A treadmill's hollow track of slats rolls on two rows of ball bearings, and this part carries one row; 4,000 are needed a year, for dry rooms. Measured along and above an arc of 4,000 mm radius, it stands on three 50 mm square cross tubes centred on the arc at -570, 76 and 540 mm, and takes 55 M8 bolts spread over ±669 mm, 49 of them 86.5 mm up for 22 mm bearings and six 83.5 mm up for 28 mm guide wheels, while the belt passes 97.5 mm up. Roller wheels of 195 mm diameter turn at ±743 mm, of which the rear one may be moved 7 mm toward it, and a footfall of 2,500 N can land on this row alone, midway between two tubes.

The bearings must follow the arc closely, so I cut the curve from flat plate instead of bending a bar to it. Laser-cut 8 mm mild steel does this in one outline, and the plate gives each M8 bolt 8 mm of thread. The holes are drilled and tapped in a jig.

The band runs from 45 to 94.5 mm above the arc, which leaves 3 mm under the belt. The longest span is 646 mm. Taken as simply supported, 2,500 N gives 404 Nm; at a bolt hole the section modulus is about 2,110 mm³, so the stress is 191 MPa against 235. The rail runs on over the tubes, which lowers it.

Three lugs 40 mm wide reach down to the cross tubes for welding. The ends are hollowed to a radius of 104.5 mm, which clears the 97.5 mm wheels by the 7 mm that the rear one may move. Square corners at the ends keep metal round the last bolts.

The part in FreeCAD (millimetres):

```python
"""Bearing rail, in the treadmill's side view: X forward, Y up from the floor, Z through the plate.

The deck is the arc of 4,000 mm radius; its zero lies at (3, 191), where it rises forward by 2.4 degrees.
"""

import math
import FreeCAD as App
import Part
from FreeCAD import Vector

DECK_R, DECK_Y, DECK_Z, DECK_RISE = 4000, 3, 191, 2.4
SLATS = 60
SLAT_PITCH = 60
BELT_T = 5
TRACK_R = 100
ROLLER_S = (SLATS * SLAT_PITCH - 2 * math.pi * TRACK_R) / 4
WHEEL_R = TRACK_R - BELT_T / 2
STATIONS, STATION_PITCH, GUIDE_PITCH, GUIDES = 55, 24, 27.5, (2, 12, 22, 32, 42, 52)  # 55 bolts in a rail, set wider beside the six guide wheels
TRACK_BEARING = (8, 22, 7)
GUIDE_D = 28
TUBE = 50
MOUNT_S = 76
CROSS_S = (-570, MOUNT_S, 540)
RAIL_T, RAIL_TOP, RAIL_LOW, RAIL_S, RAIL_LUG = 8, 94.5, 45, 679, 40
TAKE_UP = 7


def deck(s, v=0):
    """A place on the deck, in the side view."""
    z = Vector(0, 0, 1)
    return (
        App.Placement(Vector(DECK_Y, DECK_Z, 0), App.Rotation(z, DECK_RISE))
        * App.Placement(Vector(0, DECK_R, 0), App.Rotation(z, math.degrees(s / DECK_R)))
        * App.Placement(Vector(0, v - DECK_R, 0), App.Rotation())
    )


def band(rear, front, half, v=0):
    """A curved slot along the deck."""
    a, m, b = (deck(s, v) for s in (rear, (rear + front) / 2, front))
    places = [(a, 0, half), (m, 0, half), (b, 0, half), (b, half, 0), (b, 0, -half), (m, 0, -half), (a, 0, -half), (a, -half, 0)]
    spots = [place.multVec(Vector(x, y, 0)) for place, x, y in places]
    edges = [Part.Arc(spots[i], spots[i + 1], spots[(i + 2) % 8]).toShape() for i in (0, 2, 4, 6)]
    return Part.Face(Part.Wire(edges))


STATION_S = [0]
for i in range(STATIONS - 1):
    STATION_S.append(STATION_S[-1] + (GUIDE_PITCH if {i, i + 1} & set(GUIDES) else STATION_PITCH))
STATION_PLACES = [deck(s - STATION_S[-1] / 2, WHEEL_R - (GUIDE_D if i in GUIDES else TRACK_BEARING[1]) / 2) for i, s in enumerate(STATION_S)]

ends = []
for s in (-RAIL_S + 14, RAIL_S - 14):
    end = Part.makeBox(34, 34, RAIL_T, Vector(-17, -17, 0))
    end = end.makeFillet(5, [e for e in end.Edges if e.BoundBox.ZLength > RAIL_T / 2])
    end.Placement = deck(s, RAIL_TOP - 18)
    ends.append(end)

lugs = []
for s in CROSS_S:
    lug = Part.makeBox(RAIL_LUG, RAIL_LOW - TUBE / 2 + 5, RAIL_T, Vector(-RAIL_LUG / 2, 0, 0))
    lug.Placement = deck(s, TUBE / 2)
    lugs.append(lug)

rollers = [Part.makeCylinder(WHEEL_R + TAKE_UP, RAIL_T, deck(s).Base) for s in (-ROLLER_S, ROLLER_S)]
bolts = [Part.makeCylinder(4, RAIL_T, place.Base) for place in STATION_PLACES]  # M8

rail = (
    band(-RAIL_S + 25, RAIL_S - 25, (RAIL_TOP - RAIL_LOW) / 2, (RAIL_TOP + RAIL_LOW) / 2)
    .extrude(Vector(0, 0, RAIL_T))
    .multiFuse(ends + lugs)
    .cut(rollers + bolts)
    .removeSplitter()
)

result = rail
Part.show(result)
```
